This is the fixed beam of a small belt-driven linear axis. A carriage on vee rollers runs inside it. Sizes are in mm from the centre line, z up.

- Length 354, outside flush with 46 square end caps.
- Rollers: 32 across, 11 wide, 90° vee with a 4 wide crown, mid-plane at z 1.5. One pair has its axes at x 3 and bears right; the other at x −3 bears left. They enter from one end. Up to 200 N vertical each.
- Carriage bar, 18 wide, passes out through the top.
- Belt, 16 wide, returns with its back at z −12.
- Cover strip, 32 wide, lies on top, held by magnetic strips 4 × 1.5 at x ±13.6.
- Caps: M6 bolts on a 32.5 square reach 13 in; 3 mm dowels at x ±8.5, z −19.2.
- Below: M5 square nuts, DIN 562. Sides: 4 mm C-slot switches. Both go in with the caps on.
- 300 a year.

Nearly everything asked for runs lengthwise, so I extrude a section of its own in 6063-T6, saw it and machine only the ends and entries. It is anodised, which also hardens the tracks.

Each track is a 90° vee with a 3 mm flat at x 19.5. The roller's crown stops 0.5 mm short of the flat, so both flanks bear. Countersinks at one end lead the rollers in.

The top slot is 20 wide and leaves 1 mm on each side of the carriage bar. Inside, a channel with its floor at z −15.5 clears the returning belt by about 3.5 mm. The T-slot below it leaves a 2.5 mm floor.

Four 5 mm bores run the full length and are tapped M6, 16 deep, at both ends. An 11.5 mm hole near each end lets the square nuts into the T-slot, since their diagonal is about 11.3. Windows 36 × 5 open the switch grooves at one end.

The model, in build123d:

```python
"""Body. Here y is up, and z runs along the beam from the middle of its length; the rollers enter at the -z end."""

import math
from build123d import *

SIDE = 46  # body, caps and carriage
HALF = SIDE / 2
CORNER = 4
LEAD_IN = 0.5
STROKE, OVERTRAVEL = 108, 1  # free run past each end of the stroke, before the bumper
TRAVEL = STROKE + 2 * OVERTRAVEL
CARRIAGE_L = 222  # over its end covers
END_GAP = 11  # end cover to strip clamp as the carriage meets a bumper
BODY_L = CARRIAGE_L + TRAVEL + 2 * END_GAP
THREAD = {2.5: (0.45, 2.9), 3: (0.5, 3.4), 4: (0.7, 4.5), 5: (0.8, 5.5), 6: (1, 6.6)}
DRILL_POINT = 118
DOWEL_D = 3
DOWEL_DEPTH = 5.5
BOLT_SQUARE = 32.5
BOLTS = [(a * BOLT_SQUARE / 2, b * BOLT_SQUARE / 2) for a, b in ((1, 1), (-1, 1), (-1, -1), (1, -1))]
BOLT_THREAD = 16
SLOT_W = 20
ROOM_X, ROOM_Z, FLOOR_Z = 16, 12, -15.5
TRACK_Z, TRACK_X, TRACK_FLAT = 1.5, 19.5, 3
TRACK_MOUTH_X, TRACK_MOUTH_D, TRACK_MOUTH_PILOT = 13, 13.4, 11  # countersinks lead the rollers into the tracks
MAGNET_X, MAGNET_W, MAGNET_T = 13.6, 4, 1.5
GROOVE_Z, GROOVE_MOUTH, GROOVE_W, GROOVE_LIP, GROOVE_DEPTH = 9, 3, 4.6, 1, 4.4  # for 4 mm C-slot cylinder switches: a round body of 4 with a neck of 2.8
ENTRY_W, ENTRY_L, ENTRY_DEPTH, ENTRY_Y = 5, 36, 2, 26  # the switches go in here, at the end where the rollers enter, and slide to their places
TSLOT_MOUTH, TSLOT_W, TSLOT_LIP, TSLOT_DEPTH = 5.4, 8.6, 2, 5  # for M5 square nuts, DIN 562
NUT_ENTRY_D, NUT_ENTRY_Y = 11.5, 18  # the nuts go in here, with the caps on
BODY_DOWELS = [(-8.5, -19.2), (8.5, -19.2)]
DOWN = (Align.CENTER, Align.CENTER, Align.MAX)


def outline(corners):
    """A face through corners (x, y) or (x, y, radius), taken anticlockwise."""
    if sum(a[0] * b[1] - b[0] * a[1] for a, b in zip(corners, corners[1:] + corners[:1])) < 0:
        corners = corners[::-1]
    with BuildSketch() as sketch:
        with BuildLine():
            FilletPolyline(*[c[:2] for c in corners], radius=[c[2] if len(c) > 2 else 0 for c in corners], close=True)
        make_face()
    return sketch.sketch


def both_sides(corners):
    """The right half of an outline, from the bottom up, closed by its mirror image."""
    return [*corners, *[(-c[0], *c[1:]) for c in reversed(corners)]]


def point_of(d):
    return d / 2 / math.tan(math.radians(DRILL_POINT / 2))


def core_of(size):
    return round(size - THREAD[size][0], 2)


def bored(d, depth):
    Cylinder(d / 2, depth, align=DOWN, mode=Mode.SUBTRACT)


def drilled(d, depth):
    bored(d, depth)
    with Locations((0, 0, -depth)):
        Cone(0, d / 2, point_of(d), align=DOWN, mode=Mode.SUBTRACT)


def led_in(d, size=LEAD_IN):
    Cone(d / 2, d / 2 + size, size, align=DOWN, mode=Mode.SUBTRACT)


def on(origin, normal):
    """A place on a face: holes go in against the normal."""
    return Plane(origin, z_dir=normal).location


def body_corners():
    """The extruded section: T-slot, switch grooves, magnet grooves, slot and vee tracks."""
    lip, back, flank = HALF - GROOVE_LIP, HALF - GROOVE_DEPTH, TRACK_FLAT / 2 + TRACK_X - ROOM_X
    corners = [(TSLOT_W / 2, TSLOT_DEPTH - HALF, 0.5), (TSLOT_W / 2, TSLOT_LIP - HALF, 0.5),
               (TSLOT_MOUTH / 2, TSLOT_LIP - HALF, 0.5), (TSLOT_MOUTH / 2, -HALF, 0.5), (HALF, -HALF, CORNER)]
    for z in (-GROOVE_Z, GROOVE_Z):
        half = [(HALF, GROOVE_MOUTH / 2), (lip, GROOVE_MOUTH / 2), (lip, GROOVE_W / 2), (back, GROOVE_W / 2)]
        corners += [(x, z - h, 0.38) for x, h in half] + [(x, z + h, 0.38) for x, h in reversed(half)]
    outer, inner = MAGNET_X + MAGNET_W / 2 + 0.1, MAGNET_X - MAGNET_W / 2 - 0.1
    corners += [(HALF, HALF, CORNER), (outer, HALF, 0.4), (outer, HALF - MAGNET_T, 0.4), (inner, HALF - MAGNET_T, 0.4),
                (inner, HALF, 0.4), (SLOT_W / 2, HALF, 0.4), (SLOT_W / 2, ROOM_Z, 3), (ROOM_X, ROOM_Z, 1),
                (ROOM_X, TRACK_Z + flank, 0.5), (TRACK_X, TRACK_Z + TRACK_FLAT / 2, 0.5), (TRACK_X, TRACK_Z - TRACK_FLAT / 2, 0.5),
                (ROOM_X, TRACK_Z - flank, 0.5), (ROOM_X, -ROOM_Z, 1), (SLOT_W / 2 + 1, -ROOM_Z, 2), (SLOT_W / 2 + 1, FLOOR_Z, 1)]
    return both_sides(corners)


with BuildPart() as body:
    extrude(outline(body_corners()), BODY_L / 2, both=True)
    with Locations(*BOLTS):
        Hole(core_of(6) / 2)
    for end in (-1, 1):
        with Locations(*[on((x, y, end * BODY_L / 2), (0, 0, end)) for x, y in BOLTS]):
            bored(6, BOLT_THREAD)
        with Locations(*[on((x, y, end * BODY_L / 2), (0, 0, end)) for x, y in BODY_DOWELS]):
            drilled(DOWEL_D, DOWEL_DEPTH)
        with Locations(on((0, -HALF, end * (BODY_L / 2 - NUT_ENTRY_Y)), (0, -1, 0))):
            drilled(NUT_ENTRY_D, TSLOT_LIP)
    with Locations(*[on((a * TRACK_MOUTH_X, TRACK_Z, -BODY_L / 2), (0, 0, -1)) for a in (-1, 1)]):
        led_in(TRACK_MOUTH_PILOT, (TRACK_MOUTH_D - TRACK_MOUTH_PILOT) / 2)
    with BuildSketch(Plane.YZ.offset(HALF - ENTRY_DEPTH), Plane.YZ.offset(-HALF)):
        with Locations(*[(a * GROOVE_Z, ENTRY_Y - BODY_L / 2) for a in (-1, 1)]):
            SlotOverall(ENTRY_L, ENTRY_W, rotation=90)
    extrude(amount=ENTRY_DEPTH, mode=Mode.SUBTRACT)

result = body.part
```
